- Job: keep a spare seedling tray from sliding off the front of its carrying rack on a field machine.
- The rack is a loop of 13 mm steel tube that slopes 17° down toward the front. Its front run is straight for 41 mm each side of the middle, then bends away.
- The tray weighs 40 N with its plants, is 315 mm wide and has cells 38 mm deep. On rough ground it may push forward with its full weight.
- People lift trays in and out by hand over this end, so nothing sharp may stand up.
- Rain and mud; 600 a year.

The part is joined to the top of the loop's front run.

A small hoop of round wire does this with the least metal and has no sharp edge where hands pass. It is 6 mm mild steel rod bent to a U, with its two legs welded on top of the rack's tube.

The legs stand 76 mm apart on centres. Their outer sides then reach 41 mm from the middle, the full width of the straight run, so both feet sit on straight tube.

The crossbar's top is 48 mm above the tube, more than the tray's 38 mm depth. If the tray pushes with all its 40 N at the crossbar, the two legs see 40 × 45 / (2 × 21.2 mm³) = 42 MPa.

Both corners have the same 12 mm radius, twice the wire's thickness. One bending tool makes the part in two strokes, and the rod does not crack.

The part in build123d (millimetres):

```python
"""Rack stop."""

import math
from build123d import *

RACK_STOP = [(-38, 0, 0), (-38, 0, 45), (38, 0, 45), (38, 0, 0)]  # keeps the tray from sliding off in front


def rounded(points, radii, closed=False):
    """A wire through the points, its corners rounded."""
    points, edges, corners = [Vector(p) for p in points], [], []
    for k, (p, r) in enumerate(zip(points, radii)):
        a, b = (points[k - 1] - p).normalized(), (points[(k + 1) % len(points)] - p).normalized()
        half = math.radians(a.get_angle(b)) / 2
        if r and (closed or 0 < k < len(points) - 1):
            corners.append((p + a * r / math.tan(half), p + (a + b).normalized() * (r / math.sin(half) - r), p + b * r / math.tan(half)))
        else:
            corners.append((p,))
    for here, there in zip(corners, corners[1:] + corners[:1] * closed):
        if len(here) > 1:
            edges.append(Edge.make_three_point_arc(*here))
        if (here[-1] - there[0]).length > 1e-6:
            edges.append(Edge.make_line(here[-1], there[0]))
    return Wire(edges)


def tube_along(d, wall, points, radius):
    way = rounded(points, [radius] * len(points))
    start = Plane(points[0], z_dir=Vector(points[1]) - Vector(points[0]))
    add(Solid.sweep(Face(Wire.make_circle(d / 2, start), [Wire.make_circle(d / 2 - wall, start)] if wall else []), way))


with BuildPart() as stop:
    tube_along(6, 0, RACK_STOP, 12)

result = stop.part
```
